A walking-aid robot needs a smooth cover round its electronics. The user's weight never reaches it, but knees and door frames do. Heights are above the floor, radii from the upright pole.

- It meets a round deck, 246 mm across, with its top at 370 mm.
- Inside are frame plates 256 mm across, up to 280 mm high.
- Three frame ears carry it at 118°, 238° and 358°. Each is 18 mm wide, lies between 188 and 192 mm high and ends at radius 161 mm. An M4 screw comes up through each at radius 155 mm.
- It must lift straight off over deck, pole and a sensor whose corners reach radius 122 mm.
- The wheels' tops are at 127 mm; stay well above them.
- White, easy to wipe, five a year.

Five covers a year can't pay for a mould of this size, and folded sheet would give corners where knees touch. I print it in PA12 powder in one piece, standing on its wide rim, and paint it.

The side is a slightly crowned drum, 332 mm across below and 258 mm above, 186 mm high. Its lower edge at 184 mm hides the ears and stays 57 mm above the wheels. The wall is 3 mm.

At the top an 8 mm high rim closes in to a 249 mm mouth. That leaves 1.5 mm round the deck and lets the sensor's corners through.

Three lugs, 24 mm wide, sit on the ears. Each has a notch with 0.4 mm of play that finds its ear, and a bore for a brass M4 insert. The lugs begin at radius 148 mm, 20 mm outside the frame plates, so the shell lifts past them.

CAD program (FreeCAD, mm):

```python
"""Shell. Its lower edge lies on z = 0, 184 mm above the floor, and the pole's axis is z.

It is drawn in the frame's directions, with lugs at 18, 138 and 258 degrees; a turn by FRAME_TURN about z brings them to the ears' 358, 118 and 238.
"""

import FreeCAD as App
import Part
from FreeCAD import Vector

WHEEL_ANGLES = {"left wheel": 210, "right wheel": 330, "rear wheel": 90}
CHASSIS_T = 6
CHASSIS_Z = 87
CHASSIS_TOP = CHASSIS_Z + CHASSIS_T
FRAME_TURN = -20
LOWER_POST_L = 95
POST_L = 84
PLATE_T = 4
BATTERY_PLATE_Z = CHASSIS_TOP + LOWER_POST_L
BOARD_PLATE_Z = BATTERY_PLATE_Z + PLATE_T + POST_L
DECK_Z = BOARD_PLATE_Z + PLATE_T + POST_L
EAR_R = 161
EAR_W = 18
EAR_SCREW_R = 155
EAR_ANGLE = WHEEL_ANGLES["rear wheel"] + 28 - FRAME_TURN  # a driver reaches them from below, between wheel and chassis
DECK_T = 6
DECK_TOP = DECK_Z + DECK_T
SHELL_Z, SHELL_BOTTOM_D, SHELL_WAIST_D, SHELL_TOP_D, SHELL_WALL = 184, 332, 308, 258, 3
SHELL_H = DECK_TOP - SHELL_Z
SHELL_MOUTH_D, SHELL_RIM_H, SHELL_EDGE = 249, 8, 1.2
LUG_R, LUG_W, LUG_H, LUG_ROOT_H, LUG_PLAY = 148, 24, 10, 22, 0.4  # the lugs clear deck and plates, so that the shell lifts off over the cane
INSERT_D, INSERT_L = 5, 8


def rims(part, diameter, z):
    """The round edges of that diameter at that height."""
    return [e for e in part.Edges if isinstance(e.Curve, Part.Circle) and abs(2 * e.Curve.Radius - diameter) < 0.005 and abs(e.Curve.Center.z - z) < 0.005]


def crowned_drum(inset):
    bottom = Vector(SHELL_BOTTOM_D / 2 - inset, 0, 0)
    waist = Vector(SHELL_WAIST_D / 2 - inset, 0, SHELL_H / 2)
    top = Vector(SHELL_TOP_D / 2 - inset, 0, SHELL_H)
    side = Part.Arc(bottom, waist, top).toShape()
    rest = Part.makePolygon([top, Vector(0, 0, SHELL_H), Vector(0, 0, 0), bottom])
    profile = Part.Face(Part.Wire([side] + rest.Edges))
    return profile.revolve(Vector(0, 0, 0), Vector(0, 0, 1), 360)


def shell_lugs():
    """Each sits on an ear of the battery plate, and has a notch that finds it."""
    seat, within = BATTERY_PLATE_Z + PLATE_T - SHELL_Z, crowned_drum(SHELL_WALL / 2)
    y = -LUG_W / 2
    profile = Part.makePolygon([
        Vector(LUG_R, y, seat - PLATE_T),
        Vector(SHELL_BOTTOM_D / 2, y, seat - PLATE_T),
        Vector(SHELL_BOTTOM_D / 2, y, seat + LUG_ROOT_H),
        Vector(LUG_R, y, seat + LUG_H),
        Vector(LUG_R, y, seat - PLATE_T),
    ])
    lug = Part.Face(profile).extrude(Vector(0, LUG_W, 0))
    notch_w = EAR_W + 2 * LUG_PLAY
    lug = lug.cut(Part.makeBox(EAR_R, notch_w, PLATE_T, Vector(LUG_PLAY, -notch_w / 2, seat - PLATE_T)))
    lug = lug.cut(Part.makeCylinder(INSERT_D / 2, INSERT_L + 0.5, Vector(EAR_SCREW_R, 0, seat)))
    return [lug.rotated(Vector(0, 0, 0), Vector(0, 0, 1), EAR_ANGLE + k * 120).common(within) for k in range(3)]


outside, inside, lugs = crowned_drum(0), crowned_drum(SHELL_WALL), shell_lugs()
room = inside.cut(Part.makeCylinder(SHELL_TOP_D, SHELL_RIM_H, Vector(0, 0, SHELL_H - SHELL_RIM_H)))  # leaves a thicker rim round the deck
shell = outside.cut(room)
shell = shell.cut(Part.makeCylinder(SHELL_MOUTH_D / 2, SHELL_H + 2, Vector(0, 0, -1)))
shell = shell.makeFillet(SHELL_EDGE, rims(shell, SHELL_TOP_D, SHELL_H) + rims(shell, SHELL_BOTTOM_D, 0))
shell = shell.fuse(lugs)

result = shell
Part.show(result)
```
